The weatherproof body of an optical sensor. Datum: its front end, on the axis; distances to the rear, in mm.

- End caps: 83.9 across, 14 long, flush at 0 and 236. Each has an O-ring groove from 8.5 to 11.15 behind its outer face and four M2.5 threads in its rim, 4 from that face, at 45°, 135°, 225° and 315°.
- Two clamps, 8 wide with an 88.9 bore, 32 apart, centred about 81.
- At 81 and 0°, on the underside, a 6 mm pin must stand out into the cradle to fix angle and place. No water may pass it.
- Inside, equipment 78 across, with 2 mm of foam round it.
- The instruments drawn from it must slide out for service.
- Sensor mass 3 kg; rain, −20 to +40 °C.
- 30 a year.

The clamps take 88.9 mm, which is a stock size of drawn tube, so the outside needs no turning. With a 3.2 mm wall the bore is 82.5 mm: 2 mm of foam leaves 78.5 mm for the 78 mm equipment. I use 6061-T6, which stands the weather bare.

A drawn bore isn't round enough for an O-ring. Both ends are therefore bored to 84 mm for a depth of 14 mm, which leaves a wall of 2.45 mm. The small step at the bottom stops each cap flush with the tube's end. A 0.5 mm chamfer leads the O-ring in.

Four 2.9 mm holes at each end take the cap screws. They lie 4 mm in, outside the O-ring, so they need no sealing of their own. But each O-ring slides across them on its way in, and sharp inner edges could cut it: these edges are therefore rounded by 0.3 mm.

The pin's hole is reamed to 6.03 mm through one wall only. The 0.03 mm of play is a film's thickness for retaining compound, which both holds the pin and seals it.

The part in CadQuery (millimetres):

```python
"""Barrel. z = 0 is at the pin, 81 behind the front end, and z runs forward; x points to the underside."""

import math
import cadquery as cq

CLEAR = {2: 2.4, 2.5: 2.9, 3: 3.4, 4: 4.5, 5: 5.5}
BARREL_R, BARREL_WALL, BARREL_Z0, BARREL_Z1 = 44.45, 3.2, -155, 81  # drawn tube, 3 1/2 inch
CAP_R = 42
CAP_T = 14
CAP_BOLT_IN = 4
HOLE_ROUND = 0.3  # on the inner edges of the screw holes, which the O-rings slide across
PIN_D = 6
PIN_SEAT = PIN_D + 0.03  # retaining compound holds the pin and seals the wall round it


def drill(zs, d, depth, angle=0):
    """Round cutters that reach inward from the barrel's outside, at the heights zs."""
    return (
        cq.Workplane("YZ", origin=(BARREL_R, 0, 0))
        .pushPoints([(0, z) for z in zs])
        .circle(d / 2)
        .extrude(-depth)
        .rotate((0, 0, 0), (0, 0, 1), angle)
    )


BARREL_BORE = BARREL_R - BARREL_WALL
MOUTH_CHAMFER = 0.5
BARREL_SECTION = [
    (CAP_R, BARREL_Z0 + MOUTH_CHAMFER), (CAP_R + MOUTH_CHAMFER, BARREL_Z0),
    (BARREL_R, BARREL_Z0), (BARREL_R, BARREL_Z1),
    (CAP_R + MOUTH_CHAMFER, BARREL_Z1), (CAP_R, BARREL_Z1 - MOUTH_CHAMFER),
    (CAP_R, BARREL_Z1 - CAP_T), (BARREL_BORE, BARREL_Z1 - CAP_T),
    (BARREL_BORE, BARREL_Z0 + CAP_T), (CAP_R, BARREL_Z0 + CAP_T),
]
CAP_ANGLES = (45, 135, 225, 315)

barrel = cq.Workplane("XZ").polyline(BARREL_SECTION).close().revolve(360, (0, 0, 0), (0, 1, 0))
for a in CAP_ANGLES:
    barrel = barrel.cut(drill([BARREL_Z0 + CAP_BOLT_IN, BARREL_Z1 - CAP_BOLT_IN], CLEAR[2.5], BARREL_WALL, a))
barrel = (
    barrel.edges("%BSPLINE")
    .filter(lambda e: math.hypot(e.startPoint().x, e.startPoint().y) < CAP_R + 0.1)
    .fillet(HOLE_ROUND)
)
barrel = barrel.cut(drill([0], PIN_SEAT, 2 * BARREL_WALL))

result = barrel
```
